Screw caps of 8 to 35 mm land on this piece when a tube is pushed into a gripper with up to 30 N, and it must stop each at the right depth. It sits on a 5 mm stem with two flats, 3.6 apart and 1.3 high, running along the jaws' travel, and an M2 thread in its end. With the stem fully pushed in, measure from its end: the two finger feet lie from 2.5 to 7.5 mm ahead. When shut they leave a 2 mm gap between them, widened on the axis by two facing Vs, each 1.9 deep and 134 degrees. Caps up to 20 mm go between the feet and should be held over most of their thickness; larger ones must stay just ahead of the feet. Some small caps have a recessed top. It gets wet and wiped. 300 a year.

Small caps decide the middle, large ones the ends. In a 2 mm gap only a blade fits, so it is 1.5 thick, and 24 long so that it crosses a small cap's rim on both sides and can't sink into a recessed top. Its edge stands 3 mm ahead of the stem's end, which leaves 4.5 mm of the feet to grip the cap.

At each end a horn rises 5.5 mm further, to 1 mm ahead of the feet. The horns are 20.5 apart, so a 20 mm cap passes between them and a larger one rests on them, unless its top has a recess wider than 24 mm. Their inner corners are chamfered to lead the cap in. If one horn takes all 30 N, the 4 mm high blade sees 30 x 8.6 / 4 = 65 MPa, fine for 7075.

A 5 mm boss in the middle holds the countersunk M2 screw, and a groove 3.65 wide fits the flats. Milled and anodised.

CAD program (FreeCAD, mm):

```python
"""Cap seat. A blade between the fingers' feet for small caps, with a horn at each end for large ones.

z = 0 is its underside; the stem's end lies at z = 1, on the groove's floor. The jaws travel along x.
"""

import FreeCAD as App
import Part
from FreeCAD import Vector

CLEAR = {2: 2.3, 2.5: 2.9, 3: 3.4, 4: 4.5, 5: 5.5, 6: 6.6}  # clearance holes
SINK = {2: 4.6, 3: 6.8, 5: 11.4}  # 90 degree countersinks for ISO 10642
FEELER_R = 1.6
SEAT_T, SEAT_W, SEAT_H, SEAT_BOSS_D = 1.5, 24, 4, 5
SEAT_GROOVE_W, SEAT_GROOVE_H = 3.65, 1
HORN_GAP, HORN_H, HORN_LEAD = 20.5, 5.5, 0.5  # a larger cap presses these horns, and stays 1 ahead of the feet


def hole(d, depth, lead=0):
    """A cutter that goes down from z = 0."""
    cutter = Part.makeCylinder(d / 2, depth, Vector(0, 0, -depth))
    if lead:
        cutter = cutter.fuse(Part.makeCone(d / 2, d / 2 + lead, lead, Vector(0, 0, -lead)))
    return cutter


def countersunk(m, depth):
    return hole(CLEAR[m], depth, (SINK[m] - CLEAR[m]) / 2)


blade = Part.makeBox(SEAT_T, SEAT_W, SEAT_H, Vector(-SEAT_T / 2, -SEAT_W / 2, 0))
boss = Part.makeCylinder(SEAT_BOSS_D / 2, SEAT_H)
boss.rotate(Vector(0, 0, 0), Vector(0, 0, 1), 90)  # the seam lies inside the blade
seat = blade.fuse(boss).removeSplitter()
corners = [
    e for e in seat.Edges
    if abs(e.CenterOfMass.z - SEAT_H / 2) < 1e-4 and abs(e.CenterOfMass.y) < SEAT_BOSS_D
]
seat = seat.makeFillet(FEELER_R, corners)

x, top = -SEAT_T / 2, SEAT_H + HORN_H
outline = Part.makePolygon([
    Vector(x, HORN_GAP / 2, SEAT_H),
    Vector(x, SEAT_W / 2, SEAT_H),
    Vector(x, SEAT_W / 2, top),
    Vector(x, HORN_GAP / 2 + HORN_LEAD, top),
    Vector(x, HORN_GAP / 2, top - HORN_LEAD),
    Vector(x, HORN_GAP / 2, SEAT_H),
])
horn = Part.Face(outline).extrude(Vector(SEAT_T, 0, 0))
seat = seat.multiFuse([horn, horn.mirror(Vector(0, 0, 0), Vector(0, 1, 0))]).removeSplitter()

groove = Part.makeBox(
    2 * SEAT_BOSS_D, SEAT_GROOVE_W, SEAT_GROOVE_H, Vector(-SEAT_BOSS_D, -SEAT_GROOVE_W / 2, 0)
)
seat = seat.cut(groove)
seat = seat.cut(countersunk(2, SEAT_H).translated(Vector(0, 0, SEAT_H)))

result = seat.removeSplitter()
Part.show(result)
```
